Work in a blast cabinet lies on a loose floor that lets spent grit through. Two equal panels, front and rear, cover its right side. Origin: inner face of the right wall at the chamber's mid-depth; x to the left, y toward the front or rear wall.

- Room: x 0 to 304, where a hatch begins; y 0 to 378
- Supports, all level: bearers at x 10.5 to 35.5 and 290.5 to 315.5, and a ledge at y 353 to 378. Their tops are bare steel, and the work must be earthed through them
- Two 20 mm hoses and a 6 mm tube come up where the panels meet, around x 152. They need an opening of 145 x 95, half in each panel, inside a rubber edging 6 thick
- Work up to 100 kg, set down by hand or hoist
- At least 40 % open
- Lifted out by hand
- 300 a year

Many equal holes in a flat plate suit a turret punch, which needs no die of its own. The panel is S235, 300 x 376 x 4, levelled and brushed after punching. Zinc plating keeps it conductive, so it earths the work through the bare supports.

It has 173 holes of 18, staggered at 24 in rows 21 apart. That opens 42 % and leaves webs of 6, wider than the sheet is thick. The notch is 160 x 55, with corners of 25 that the edging can follow. The panel is symmetrical, so one shape serves front and rear, and it weighs 1.9 kg.

The clear span is 255. With 1000 N spread over the panel, 1000 x 255 / 8 / 355 mm³ = 90 MPa, still to be tested. At one point in mid-span, carried by a strip 200 wide, it is 1000 x 255 / 4 / 193 = 330 MPa, above the 235 of the steel. Heavy work with a small foot must therefore stand over a bearer.

The model, in FreeCAD:

```python
"""Work floor. x = 0 is the panel's middle, 152 from the right wall; y = 0 is its inner edge, 0.5 from the chamber's mid-depth; z = 0 is mid-thickness."""

import FreeCAD as App
import Part
from FreeCAD import Vector

D = 760
T = 2
FLOOR_W = 300
FLOOR_L = D / 2 - 2 * T
FLOOR_T = 4
FLOOR_R = 5
FLOOR_HOLE = 18
FLOOR_PITCH = 24
FLOOR_ROWS = 17
ROW_PITCH = 21
NOTCH_W = 160
NOTCH_L = 55
HOSE_NOTCH_R = 25


def block(x0, y0, z0, x1, y1, z1, r):
    """A box between two corners, with its upright edges rounded."""
    box = Part.makeBox(x1 - x0, y1 - y0, z1 - z0, Vector(x0, y0, z0))
    upright = [e for e in box.Edges if abs(e.tangentAt(e.FirstParameter).z) > 0.9]
    return box.makeFillet(r, upright)


def floor_holes(width, centre, size):
    """Staggered rows that keep a web clear of edges and of a cut-out."""
    clear = FLOOR_PITCH - FLOOR_HOLE / 2
    most = int((width - 2 * clear) // FLOOR_PITCH) + 1
    rows = [((j - (FLOOR_ROWS - 1) / 2) * ROW_PITCH + FLOOR_L / 2, most - j % 2) for j in range(FLOOR_ROWS)]
    grid = [((i - (count - 1) / 2) * FLOOR_PITCH, y) for y, count in rows for i in range(count)]
    return [hole for hole in grid if any(abs(u - middle) > across / 2 + clear for u, middle, across in zip(hole, centre, size))]


HOSE_CUT = ((0, 0), (NOTCH_W, 2 * NOTCH_L))


def floor_panel(centre, size, r, reach=8):
    panel = block(-FLOOR_W / 2, 0, -FLOOR_T / 2, FLOOR_W / 2, FLOOR_L, FLOOR_T / 2, FLOOR_R)
    (x, y), (w, h) = centre, size
    notch = block(x - w / 2, y - h / 2, -reach, x + w / 2, y + h / 2, reach, r)
    holes = [Part.makeCylinder(FLOOR_HOLE / 2, 2 * reach, Vector(u, v, -reach)) for u, v in floor_holes(FLOOR_W, centre, size)]
    return panel.cut(notch).cut(holes)


result = floor_panel(*HOSE_CUT, HOSE_NOTCH_R)
Part.show(result)
```
